Design the body of a drive wheel for a 6 kg indoor robot; we make 4,000 a year. The datum is the hub's flange face, with outward positive.

- Hub: flange 34 mm across, with an 11.8 mm pilot that stands out to +2.5 mm and three M4 threads on a 25 mm circle.
- Tyre: soft, 140 mm outside, moulded onto your part. Its seat is 129 mm across and starts at −19.5 mm.
- Trim ring: stands on your outer face, at +2.5 mm.
- Cap: four hooks at 90°, each 8 mm wide, reach through at a radius of 36 mm and catch at the datum plane.

The robot's body leaves you room inward to −21 mm. The tyre carries 20 N, centred at −7 mm, and the hub brings up to 0.87 N m. The wheel must run quietly on hard floors and be removable from outside.

The hub, ring and hooks set the web at 2.5 mm, between the datum and the ring's seat. I make the rim 2.5 mm thick too, so the moulding cools evenly. ABS is stiff enough for 20 N.

The load acts 7 mm inboard of the web and tries to dish it. Six ribs, 1.6 mm thick and 7.5 mm deep, run from the rim to a ring around the hub's flange. The ring starts at a radius of 19 mm, 2 mm clear of the flange. The ribs stand at least 15° from the hook slots, so none crosses a slot.

A 12 mm hole sits on the hub's pilot and three 4.5 mm holes take the screws. The slots are 8.6 mm wide, which lets the hooks in with a little play.

Everything draws along the axle in a two-plate mould. The rim tapers by 0.5 mm in radius for that, and the gate lies on the rim, where the tyre covers it.

The model, in build123d:

```python
"""Wheel. z runs outward along the axle from the robot's centre plane; the datum, the hub's flange face, lies at z = 122.5 (WEB_IN)."""

import math
from build123d import *

TYRE_IN = 103
RIM_R = 64.5
WEB_IN, WEB_OUT = 122.5, 125
HOOK_R, HOOK_W, HOOKS = 36, 8, 4
HUB_PILOT_D = 12
HUB_PCD = 25
M4_CLEAR = 4.5


def tan(degrees):
    return math.tan(math.radians(degrees))


def polar(r, degrees):
    return r * math.cos(math.radians(degrees)), r * math.sin(math.radians(degrees))


def inset(points, by):
    """The polygon with every side moved inward."""
    corners = [Vector(p) for p in points]
    ring = list(zip(corners[-1:] + corners[:-1], corners, corners[1:] + corners[:1]))
    turn = math.copysign(90, sum(a.cross(b).Z for a, b, _ in ring))
    moved = []
    for a, b, c in ring:
        m, n = ((q - p).normalized().rotate(Axis.Z, turn) for p, q in ((a, b), (b, c)))
        moved.append(b + (m + n) * (by / (1 + m.dot(n))))
    return [(p.X, p.Y) for p in moved]


def outline(points, plane=Plane.XY, radius=0):
    """A polygon face on the plane, with rounded corners."""
    clockwise = sum(Vector(a).cross(Vector(b)).Z for a, b in zip(points, [*points[1:], points[0]])) < 0
    with BuildSketch(plane) as sketch:
        Polygon(*(points[::-1] if clockwise else points), align=None)
        if radius:
            fillet(sketch.vertices(), radius)
    return sketch.sketch.face()


def level(z):
    return Plane.XY.offset(z)


def oblong(x0, x1, y0, y1):
    return [(x0, y0), (x1, y0), (x1, y1), (x0, y1)]


def lofted(faces, ruled=True):
    return Solid.make_loft([face.outer_wire() for face in faces], ruled)


def drafted(points, z0, z1, draft=1, radius=0):
    """A prism that has this outline at z0 and narrows toward z1."""
    shrink = abs(z1 - z0) * tan(draft)
    return lofted([outline(points, level(z0), radius), outline(inset(points, shrink), level(z1), radius)])


def across(profile, y0=-160, y1=160):
    """A side profile (x, z), or a face on the XZ plane, extruded from y0 to y1."""
    face = profile if isinstance(profile, Face) else outline(profile, Plane.XZ)
    return Solid.extrude(face.translate((0, y0, 0)), (0, y1 - y0, 0))


def peg(x, y, z0, z1, d, draft=0):
    """A round boss or hole of diameter d at z0 that widens toward z1 by the draft."""
    plane, height = Plane((x, y, z0), z_dir=(0, 0, z1 - z0)), abs(z1 - z0)
    return Solid.make_cone(d / 2, d / 2 + height * tan(draft), height, plane) if draft else Solid.make_cylinder(d / 2, height, plane)


def turned(profile, arc=360):
    """A profile (radius, z) revolved about z."""
    return Solid.revolve(outline(profile, Plane.XZ), arc, Axis.Z)


def hub_screws():
    return [polar(HUB_PCD / 2, 30 + 120 * k) for k in range(3)]


def hook_ring(profile, wide):
    return [Rot(0, 0, 360 / HOOKS * k) * across(profile, -wide / 2, wide / 2) for k in range(HOOKS)]


with BuildPart() as wheel:
    add(turned([(HUB_PILOT_D / 2, WEB_IN), (RIM_R - 3, WEB_IN), (RIM_R - 2.5, TYRE_IN), (RIM_R, TYRE_IN), (RIM_R - 0.5, WEB_OUT), (HUB_PILOT_D / 2, WEB_OUT)]))
    add(turned([(19, WEB_IN), (20.6, WEB_IN), (20.45, WEB_IN - 8), (19.15, WEB_IN - 8)]))
    with PolarLocations(0, 6, 15):
        add(drafted(oblong(19.8, RIM_R - 2, -0.8, 0.8), WEB_IN, WEB_IN - 7.5))
    add([peg(x, y, WEB_IN, WEB_OUT, M4_CLEAR) for x, y in hub_screws()], mode=Mode.SUBTRACT)
    add(hook_ring(oblong(HOOK_R - 2.4, HOOK_R + 0.1, WEB_IN - 1, WEB_OUT + 1), HOOK_W + 0.6), mode=Mode.SUBTRACT)

result = wheel.part
```
